Needed: 200,000 a year of the top housing piece of a small servo. It covers the gears, carries two of them and mounts the servo. Sizes in mm; x from mid-length, z from the base.

- Sits at z 9.5 on a 16 × 8.4 case, round a spigot 14.74 × 7.14 × 0.8.
- Mounting ledges meet it at z 9.5, 16.3 apart; 1.7 mm screws at x ±9.65.
- Output gear at x 3.8: wheel 6.7 across up to z 14.7, shoulder at z 15.12, then a 2.96 journal.
- Its lug, radius 2.05 to 2.65, 36° wide, top at z 15.45, must stop 90° either side of +x under 21 mN m.
- Idler at x −0.4: pinion 2.5 across up to z 14.85, then a 1.37 journal up to z 15.92.
- Other wheels, up to 6.95 across, end at z 12.
- Horn hub 5.4 across from z 16.4, arm from z 18.7.
- 1 mm screws: (7, −3.2) from above, head 1.7 × 0.55, seat z 15.2; (−7, 3.2) from below, tip z 11.6.

One moulding in PA6 holds both upper bearings, so a single core sets their distance. The output bore is 3.0 mm and the idler's is 1.4 mm, which leaves 0.04 and 0.03 mm of clearance. Both have a flared mouth, because the cover goes on over the journals blind.

The roof follows the gears. It is flat at z 13.4 over the low wheels and rises to a turret at z 15.8 round the output gear, with a roof 0.6 mm thick. A collar lengthens the output bearing to z 16.2, still 0.2 mm below the horn.

The lug runs in a track cut into the turret's roof, under the collar. Its ends and two sectors below them form the stops. At stall they take 21 / 2.35 = 8.9 N on 0.33 mm², or 27 MPa.

The ears are 0.7 mm thick with 2 mm holes. Their undersides lie level with the rim, so the mould parts there in one plane. The upper screw's head is sunk in a corner notch.

The part in CadQuery (millimetres):

```python
"""Gear cover."""

from math import copysign, cos, radians, sin, sqrt, tan
import cadquery as cq

LENGTH, WIDTH = 16, 8.4
WALL = 0.6
CORNER_R = 0.6
EDGE_R = 0.2
COVER_EDGE_R = 0.15
ROOM_R, ROOT_R = 0.3, 0.15  # corners and floors inside
DRAFT = 1
LEAST_DRAFT = 0.6
LEAD_IN, FLARE = 0.3, 0.2  # length of a lead-in, and how far it widens a small bore a side
Z_DECK = 9.5
Z_FLAT = 13.4
Z_TURRET = 15.8
OUTPUT_X = 3.8
PINION, WHEEL, MODULE = 10, 32, 0.2  # the last stage
PIN_X = OUTPUT_X - MODULE * (PINION + WHEEL) / 2
TRAVEL = 90  # each way from neutral
EAR_SPAN, EAR_SHOULDER, EAR_T, EAR_ROOT_R = 23, 9.7, 0.7, 0.6
EAR_HOLE_D, EAR_HOLE_PITCH = 2, 19.3
NOSE_CHAMFER, NOSE_BLEND_R, TURRET_SETBACK = 0.7, 0.6, 0.1
TURRET_R, LOBE_R, LOBE_BLEND_R = 4.3, 2.3, 2
COLLAR_D, Z_COLLAR = 6.3, 16.2
BOSS_D, Z_BOSS = 2.7, 16.5
RECESS_X, RECESS_D, RECESS_DEPTH, PIP_D, PIP_H = -5.2, 2, 0.25, 1, 0.22
TURRET_ROOM_R = 3.55
TOP_SEAT_D, TOP_BORE_D, Z_TOP_SEAT, Z_TOP_BORE = 2.4, 1.4, 15, 16  # the top gear's bearing, under the boss
STOP_ANGLE, Z_STOP = 40, 14.9  # width and underside of each stop
TRACK_PLAY = 0.2  # round the stop lug, in its track under the collar
BRACE_R, BRACE_ANGLES = 2.95, (-65, -25)  # the floor under the screw notch
SCREW_X, SCREW_Y = 7, 3.2
UPPER_SCREW, LOWER_SCREW = (SCREW_X, -SCREW_Y), (-SCREW_X, SCREW_Y)
LOWER_SCREW_L = 11
Z_UPPER_SEAT = 15.2  # a little high, to leave a floor over the output wheel
Z_LOWER_SEAT = 0.6
CLEARANCE_D, PILOT_D, PILOT_SPARE, HEAD_ROOM_R = 1.1, 0.8, 0.6, 0.95
COLUMN_R = {UPPER_SCREW: 0.9, LOWER_SCREW: 1}  # the upper one is slimmer, to clear the centre gear
OUTPUT_BORE_D = 3
LUG_INNER_R, LUG_OUTER_R, LUG_ANGLE, Z_LUG = 2.05, 2.65, 36, 15.45
ROOM_L, ROOM_W = LENGTH - 2 * WALL, WIDTH - 2 * WALL


def level(z, x=0, y=0):
    return cq.Workplane("XY", origin=(x, y, z))


def polar(r, angle):
    return r * cos(radians(angle)), r * sin(radians(angle))


def lean(height, draft=DRAFT):
    return height * tan(radians(draft))


def cone(x, y, z, bottom_r, top_r, height):
    """An upright cone standing at that point."""
    return cq.Solid.makeCone(bottom_r, top_r, height, cq.Vector(x, y, z), cq.Vector(0, 0, 1))


def lead_in(x, y, z, radius):
    """The mouth of a small bore, which opens downward."""
    return cone(x, y, z, radius + FLARE, radius, LEAD_IN)


def sector(z, inner_r, outer_r, start, end, height):
    """A piece of a ring about the output's axis."""
    middle = (start + end) / 2
    return (
        level(z, OUTPUT_X)
        .moveTo(*polar(inner_r, start))
        .threePointArc(polar(inner_r, middle), polar(inner_r, end))
        .lineTo(*polar(outer_r, end))
        .threePointArc(polar(outer_r, middle), polar(outer_r, start))
        .close()
        .extrude(height)
    )


def corner_patch(at, radius):
    """A round about a case screw that runs out square into its corner."""
    half = 3 * radius / 2
    x, y = (v + copysign(half - radius, v) for v in at)
    corners = [(x - half, y - half, 0), (x + half, y - half, 0), (x + half, y + half, 0), (x - half, y + half, 0)]
    square = cq.Wire.makePolygon([cq.Vector(*c) for c in corners], close=True)
    return square.fillet2D(radius, square.Vertices())


def room_outline(screws):
    """The inside of the case's walls, with a column at each screw."""
    outline = cq.Sketch().rect(ROOM_L, ROOM_W)
    for at in screws:
        outline = outline.face(corner_patch(at, COLUMN_R[at]), mode="s")
    return outline.vertices("<X or >X or <Y or >Y").fillet(ROOM_R)


def gear_room():
    """The hollow of the cover."""
    nose = cq.Plane(origin=(-ROOM_L / 2, 0, z_roof - NOSE_CHAMFER / 2), xDir=(0, 1, 0), normal=(-1, 0, 1))
    return (
        level(Z_DECK)
        .placeSketch(room_outline((UPPER_SCREW, LOWER_SCREW)))
        .extrude(z_roof - Z_DECK, taper=LEAST_DRAFT)
        .faces(">Z")
        .edges()
        .fillet(ROOT_R)
        .cut(cq.Workplane(nose).rect(2 * WIDTH, 2 * WIDTH).extrude(WIDTH))
    )


def turret_room():
    """Round the output gear and the top gear's pinion."""
    r, lobe_r, lobe_x = TURRET_ROOM_R, LOBE_R - WALL, PIN_X - OUTPUT_X
    neck_x = -sqrt(r**2 - lobe_r**2)
    return (
        level(Z_FLAT - WALL - ROOM_R, OUTPUT_X)
        .moveTo(r, 0)
        .lineTo(r, r - CORNER_R)
        .tangentArcPoint((-CORNER_R, CORNER_R))
        .lineTo(0, r)
        .threePointArc(polar(r, 120), (neck_x, lobe_r))
        .lineTo(lobe_x, lobe_r)
        .threePointArc((lobe_x - lobe_r, 0), (lobe_x, -lobe_r))
        .lineTo(neck_x, -lobe_r)
        .threePointArc((0, -r), (r, 0))
        .close()
        .extrude(Z_TURRET - Z_FLAT + ROOM_R, taper=LEAST_DRAFT)
        .faces(">Z")
        .edges()
        .fillet(ROOT_R)
    )


def is_outer_edge(edge):
    """The edges of the ears, the long sides and the turret's top."""
    middle = edge.positionAt(0.5)
    return middle.z > z_ear - 1e-3 and (
        abs(middle.y) > WIDTH / 2 - EDGE_R or abs(middle.x) > EAR_SHOULDER or middle.z > Z_TURRET - 1e-3
    )


z_ear, z_nose, z_roof, z_turret_roof = Z_DECK + EAR_T, Z_FLAT - NOSE_CHAMFER, Z_FLAT - WALL, Z_TURRET - WALL
end = LENGTH / 2

# Plan with both ears
cover = (
    level(Z_DECK)
    .moveTo(EAR_SHOULDER, -WIDTH / 2)
    .threePointArc((EAR_SPAN / 2, 0), (EAR_SHOULDER, WIDTH / 2))
    .lineTo(-EAR_SHOULDER, WIDTH / 2)
    .threePointArc((-EAR_SPAN / 2, 0), (-EAR_SHOULDER, -WIDTH / 2))
    .close()
    .extrude(Z_TURRET - Z_DECK, taper=DRAFT)
)

# Side view: ears, chamfered nose, and the turret's end wall set back
nose_x, tail_x = lean(z_nose - z_ear) - end, end - lean(Z_FLAT - z_ear)
side_view = (
    cq.Workplane("XZ")
    .workplane(offset=-WIDTH)
    .polyline([
        (-EAR_SPAN, Z_DECK), (EAR_SPAN, Z_DECK), (EAR_SPAN, z_ear), (end, z_ear), (tail_x, Z_FLAT), (tail_x - TURRET_SETBACK, Z_TURRET),
        (nose_x + Z_TURRET - z_nose, Z_TURRET), (nose_x, z_nose), (-end, z_ear), (-EAR_SPAN, z_ear),
    ])
    .close()
    .extrude(2 * WIDTH)
)
side_view = side_view.edges("|Y").filter(lambda e: abs(e.Center().z - z_nose) < 1e-3).fillet(NOSE_BLEND_R)
side_view = side_view.edges("|Y").filter(lambda e: abs(abs(e.Center().x) - end) < 1e-3).fillet(EAR_ROOT_R)
cover = cover.intersect(side_view)

# The flat over the motor leaves the turret and its lobe standing
flat = (
    cq.Sketch()
    .push([((OUTPUT_X - LENGTH) / 2, 0)])
    .rect(LENGTH + OUTPUT_X, 2 * WIDTH)
    .push([(OUTPUT_X, 0)])
    .circle(TURRET_R, mode="s")
    .push([(PIN_X, 0)])
    .circle(LOBE_R, mode="s")
    .reset()
    .vertices(cq.selectors.BoxSelector((PIN_X, -TURRET_R, -1), (OUTPUT_X - 1, TURRET_R, 1)))
    .fillet(LOBE_BLEND_R)
    .reset()
)
flat_top = flat.faces().val().outerWire()
flat_floor = flat_top.offset2D(-lean(Z_TURRET - Z_FLAT), "intersection")[0]
cover = cover.cut(
    cq.Solid.makeLoft([
        flat_top.moved(cq.Location(cq.Vector(0, 0, Z_TURRET))),
        flat_floor.moved(cq.Location(cq.Vector(0, 0, Z_FLAT))),
    ])
)
cover = cover.edges().filter(is_outer_edge).fillet(COVER_EDGE_R)

# Collar, boss, recess, screw notch and ear holes
collar = level(Z_TURRET, OUTPUT_X).circle(COLLAR_D / 2).extrude(Z_COLLAR - Z_TURRET).faces(">Z").edges().fillet(EDGE_R)
boss = level(Z_TURRET, PIN_X).circle(BOSS_D / 2).extrude(Z_BOSS - Z_TURRET, taper=DRAFT).faces(">Z").edges().fillet(EDGE_R)
z_recess = Z_FLAT - RECESS_DEPTH
pip_r = ((PIP_D / 2) ** 2 + PIP_H**2) / (2 * PIP_H)
notch = level(Z_UPPER_SEAT).placeSketch(cq.Sketch().face(corner_patch(UPPER_SCREW, HEAD_ROOM_R))).extrude(1, taper=-DRAFT)
ear_holes = (
    level(Z_DECK)
    .pushPoints([(-EAR_HOLE_PITCH / 2, 0), (EAR_HOLE_PITCH / 2, 0)])
    .circle(EAR_HOLE_D / 2)
    .extrude(EAR_T)
)
cover = (
    cover.union(collar)
    .union(boss)
    .cut(cone(RECESS_X, 0, z_recess, RECESS_D / 2 - RECESS_DEPTH / 2, RECESS_D / 2, RECESS_DEPTH))
    .union(level(z_recess + PIP_H - pip_r, RECESS_X).sphere(pip_r))
    .cut(notch)
    .cut(ear_holes)
)

# Hollow, with the floors under recess and screw notch, the two stops, the lug's track and the bearings of top gear and output
cover = cover.cut(gear_room()).cut(turret_room())
cover = cover.union(cone(RECESS_X, 0, z_roof - RECESS_DEPTH, RECESS_D / 2, RECESS_D / 2 + RECESS_DEPTH, RECESS_DEPTH))
sweep = TRAVEL + LUG_ANGLE / 2
stops = [(LUG_INNER_R, start, start + STOP_ANGLE) for start in (sweep, -sweep - STOP_ANGLE)]
for inner_r, *angles in [(BRACE_R, *BRACE_ANGLES), *stops]:
    cover = cover.union(sector(Z_STOP, inner_r, TURRET_ROOM_R, *angles, z_turret_roof - Z_STOP))
track = sector(
    z_turret_roof, LUG_INNER_R - TRACK_PLAY, LUG_OUTER_R + TRACK_PLAY, -sweep, sweep, Z_LUG + TRACK_PLAY - z_turret_roof
)
cover = (
    cover.cut(track)
    .union(level(Z_TOP_SEAT, PIN_X).circle(TOP_SEAT_D / 2).extrude(z_turret_roof - Z_TOP_SEAT))
    .cut(level(Z_TOP_SEAT, PIN_X).circle(TOP_BORE_D / 2).extrude(Z_TOP_BORE - Z_TOP_SEAT))
    .cut(lead_in(PIN_X, 0, Z_TOP_SEAT, TOP_BORE_D / 2))
    .cut(level(z_turret_roof, OUTPUT_X).circle(OUTPUT_BORE_D / 2).extrude(Z_COLLAR - z_turret_roof))
    .cut(lead_in(OUTPUT_X, 0, z_turret_roof, OUTPUT_BORE_D / 2))
    .cut(level(Z_DECK, *UPPER_SCREW).circle(CLEARANCE_D / 2).extrude(Z_UPPER_SEAT - Z_DECK))
    .cut(level(Z_DECK, *LOWER_SCREW).circle(PILOT_D / 2).extrude(Z_LOWER_SEAT + LOWER_SCREW_L + PILOT_SPARE - Z_DECK))
    .cut(lead_in(*LOWER_SCREW, Z_DECK, PILOT_D / 2))
)

result = cover
```
